A robotic mower docks nose first, and this piece caps the nose and backs its two charging contacts. Positions are from the front edge of the nose's flat seat, on the centre line; the seat climbs 11.8° to the rear.

- The seat is 27 mm wide to each side in front and 56 mm at its rear, 128 mm back.
- Each contact is a 0.8 mm plate on the seat, from 21 to 70 mm back and from 11 to 45.5 mm out, with its outer edge turned up 6 mm. Clamp both plates, and back them where they overhang the seat.
- Four 2.9 mm thread-forming screws come up through seat and contacts, 26 and 40 mm back and 17 mm to each side. They end 6.5 mm above the seat.
- The dock presses each turned-up edge inward with 10 N.
- The front must continue the nose's face, which leans back 3.5° from vertical.
- Sun, rain, wet grass. 15,000 a year.

The piece is a lid, a clamp and a backing at once, so I make it a shallow hollow moulding in ASA, which keeps its colour and toughness in sunlight. Walls are 2.5 mm.

From 20 mm back it widens to 43 mm each side. These fins overhang the seat and lie over the contacts, just inside their turned-up edges. A recess 0.8 mm deep across the underside takes the plates, so the rest of the rim still sits on the seat.

Four 6.2 mm bosses with 2.3 mm pilots stand directly on the plates, and the screws that hold the insert clamp the contacts too. The pilots stop at 7.1 mm, under a closed top. The height falls from 10.5 mm in front, where the bosses need it, to 4 mm at the tail. The front face leans 15.3° from the seat's normal, which gives 3.5° on the sloping nose. All screws are in the front third, so the tail only rests on its seat.

CAD program (CadQuery, mm):

```python
"""Nose insert."""

import math
import cadquery as cq

DRAFT = 1
TRIM_WALL = 2.5
ROOT_COVE = 1
SMALL_PILOT = 2.3
SMALL_BOSS = 6.2
NOSE_RISE = 11.8
TOWER_DRAFT = 3.5
INSERT = ((0, 27, 5), (17, 31, 2), (20, 43, 4), (72, 43, 20), (128, 57, 4))
INSERT_HIGH = (10.5, 4)
CONTACT_X = (21, 70)
CONTACT_T = 0.8
NOSE_SCREWS = ((26, 17), (40, 17))


def slope(degrees):
    return math.tan(math.radians(degrees))


def sides(spots):
    """Each spot on the left and on the right."""
    return [(x, s * y) for x, y in spots for s in (-1, 1)]


def both(half):
    """A whole outline from the corners of its right half."""
    return [*half, *((x, -y, r) for x, y, r in reversed(half))]


def rounded(corners, z=0, grow=0):
    """The clockwise outline through corners (x, y, radius), moved outward by grow."""
    points = [cq.Vector(x, y, 0) for x, y, _ in corners]
    turns = []
    for k, (_, _, radius) in enumerate(corners):
        a = (points[k] - points[k - 1]).normalized()
        b = (points[(k + 1) % len(points)] - points[k]).normalized()
        at = points[k] + cq.Vector(-a.y - b.y, a.x + b.x, 0) * (grow / (1 + a.dot(b)))
        angle = math.atan2(a.cross(b).z, a.dot(b))
        r = radius - grow * math.copysign(1, angle)
        run = r * math.tan(abs(angle) / 2)
        turns.append((at - a * run, at + (b - a).normalized() * (r / math.cos(angle / 2) - r), at + b * run))
    outline = cq.Workplane("XY", origin=(0, 0, z)).moveTo(turns[-1][2].x, turns[-1][2].y)
    for start, middle, end in turns:
        outline = outline.lineTo(start.x, start.y).threePointArc((middle.x, middle.y), (end.x, end.y))
    return outline.close().val()


def tapered(corners, z0, z1, draft=DRAFT, grow=0):
    """A solid of full size at z0, and narrower by the draft at z1."""
    wires = [rounded(corners, z0, grow), rounded(corners, z1, grow - abs(z1 - z0) * slope(draft))]
    return cq.Workplane(obj=cq.Solid.makeLoft(wires, True))


def beyond(plane, offset=0):
    """A block that fills the space on the outer side of a plane."""
    return cq.Workplane(plane).workplane(offset=offset).rect(400, 400).extrude(50)


front, rear = INSERT_HIGH
top = cq.Plane((0, 0, front), (0, 1, 0), (front - rear, 0, INSERT[-1][0]))
face = cq.Plane((0, 0, 0), (0, 1, 0), (-1, 0, slope(NOSE_RISE + TOWER_DRAFT)))

bosses = (
    cq.Workplane("XY", origin=(0, 0, CONTACT_T))
    .pushPoints(sides(NOSE_SCREWS))
    .circle(SMALL_BOSS / 2)
    .extrude(front - CONTACT_T, taper=-DRAFT)
)
pocket = (
    tapered(both(INSERT), -1, front, TOWER_DRAFT, -TRIM_WALL)
    .cut(beyond(top, -TRIM_WALL))
    .faces(">Z")
    .edges()
    .fillet(ROOT_COVE)
    .cut(beyond(face, -TRIM_WALL))
    .cut(bosses)
)

contact = cq.Workplane("XY", origin=(CONTACT_X[0] - 0.2, 0, 0)).box(
    CONTACT_X[1] - CONTACT_X[0] + 0.4, 100, CONTACT_T, centered=(False, True, False)
)
pilots = cq.Workplane("XY").pushPoints(sides(NOSE_SCREWS)).circle(SMALL_PILOT / 2).extrude(7.1)

result = (
    tapered(both(INSERT), 0, front + 1, TOWER_DRAFT)
    .cut(beyond(face))
    .cut(beyond(top))
    .cut(pocket)
    .cut(contact)
    .cut(pilots)
)
```
